- Purpose: close one end of a magnet rotor and give metal that can be drilled away to balance it.
- Datum: shaft axis and the end face of the magnet stack.
- Shaft seat 20.035 mm across; steel C45.
- Magnets: outside 40 mm, ending at the datum face. They must not be short-circuited magnetically.
- A glass band, 40 mm inside and 0.4 thick, runs 2 mm past the datum and needs support there.
- The rotor passes through a 42 mm stator bore at assembly.
- 6000 rpm, up to 110 °C. It carries no torque but must never creep.
- 3,000 a year.

Ordinary steel at the magnets' ends would lead their flux round the air gap, so the ring is stainless 303, which is non-magnetic and turns well. It is a plain turned ring, 40 mm outside to carry the band level with the magnets.

At 4 mm thick, half its rim lies under the band, and the free end face takes the balancing drill: a hole 4 mm across and 2 deep removes 0.2 g.

The bore is 20 mm on a 20.035 mm seat. Warming the ring by 0.035 / (20 x 17e-6) = 103 K just frees it, so it goes on hotter than that. At 110 °C stainless outgrows the shaft by about 0.009 mm, which leaves 0.026 mm of grip. All four edges have 0.5 mm chamfers.

The model, in build123d:

```python
"""Balance ring."""

from build123d import *

LEAD_IN = 0.5
CORE_D = 34
CORE_BORE = 20
MAGNET_T = 3
ROTOR_D = CORE_D + 2 * MAGNET_T
BALANCE_T = 4
LOW = (Align.CENTER, Align.CENTER, Align.MIN)
outside = ROTOR_D
bore = CORE_BORE
length = BALANCE_T
edge = LEAD_IN

with BuildPart() as body:
    Cylinder(outside / 2, length, align=LOW)
    Hole(bore / 2)
    if edge:
        chamfer(body.edges().filter_by(GeomType.CIRCLE), edge)

result = body.part
```
